Copper contact leaves lose their grip as they age warm. This clip keeps them pressed on a meter blade, from outside, for the life of a 200 A socket.

Datum: the top of the steel plate on which the clip stands, 12 mm wide and 20 long. The two leaves hang above it, 24 mm long, straight from about 6 to 21 mm up. Their outer faces are 4.0 mm apart with no blade and 4.8 with one. The contact's side walls are 13.1 apart and must not be touched. At assembly the contact is slid endways over the standing clip, with its leaves between the clip's arms.

Going in, a blade may need 112 N at most; with a friction of 0.25 over two leaves, that allows 225 N on each, the copper's own share included. Expect 55 °C outside and more at the contact. 240,000 a year.

Stainless 301 strip keeps its spring at temperatures where copper relaxes, and needs no plating. It is notched, sheared and formed on a multi-slide.

The clip is a flat foot with two arms leaning in by 17° to a waist 15.4 mm up (15 from the middle of the foot's thickness), on the leaves' straight part. Unloaded, the waist is 0.25 mm inside each leaf's face, so it presses even with no blade. A blade adds 0.4.

At 0.8 thick and 24 wide, a rigidly held arm has a rate of 190,000 x 24 x 0.8³ / (4 x 15³) = 173 N/mm. That is at most 112 N over the 0.65 mm, and the bends and foot soften it further. The real force needs measuring.

Inner bends of 3.2 mm, four thicknesses, suit hard strip. Above the waist the arms flare out. Their upper corners are cut away, so the leaves' ends first meet the arms below the waist, where they stand wider apart, and are led in.

The part in build123d (millimetres):

```python
"""Jaw spring."""

from math import cos, radians, sin, tan
from build123d import *

T, R = 1.5, 1.5                       # defaults of bent(), not used here: the clip has SPRING_T and SPRING_R
JAW_T = 1.2
JAW_L = 24
JAW_W = 15.5
JAW_GAP = 1.6
SPRING_T, SPRING_R, SPRING_WAIST, SPRING_TIP = 0.8, 3.2, 15, 4
LEAD_W, LEAD_H = 4, 7                                 # cut corners lead the spring on to the leaves
SPRING_LEAN, SPRING_BITE = 17, 0.25                   # drawn this far into the leaves that it presses


def polar(start, length, angle):
    return start[0] + length * cos(radians(angle)), start[1] + length * sin(radians(angle))


def both_sides(half):
    return [(-x, y) for x, y in reversed(half)] + half


def bent(middle, t=T, r=R):
    """Section of a bent sheet, from the corners of its middle line."""
    with BuildSketch() as section:
        with BuildLine():
            FilletPolyline(*middle, radius=r + t / 2)
        trace(line_width=t)
    return section.sketch


def spring_line():
    bulge = (SPRING_R + SPRING_T / 2) * (1 / cos(radians(SPRING_LEAN)) - 1)
    waist = (JAW_GAP / 2 + JAW_T + SPRING_T / 2 - SPRING_BITE - bulge, SPRING_WAIST + SPRING_T / 2)
    return both_sides([(waist[0] + SPRING_WAIST * tan(radians(SPRING_LEAN)), SPRING_T / 2), waist, polar(waist, SPRING_TIP, 90 - SPRING_LEAN)])


with BuildPart() as spring:
    with BuildSketch(Plane.XZ):
        add(bent(spring_line(), SPRING_T, SPRING_R))
    extrude(amount=JAW_L / 2, both=True)
    tip = spring_line()[-1][1]
    with BuildSketch(Plane.YZ):
        Polygon(*both_sides([(JAW_L / 2, 0), (JAW_L / 2, tip - LEAD_H), (JAW_L / 2 - 2 * LEAD_W, tip + LEAD_H)]), align=None)
    extrude(amount=JAW_W, both=True, mode=Mode.INTERSECT)

result = spring.part
```
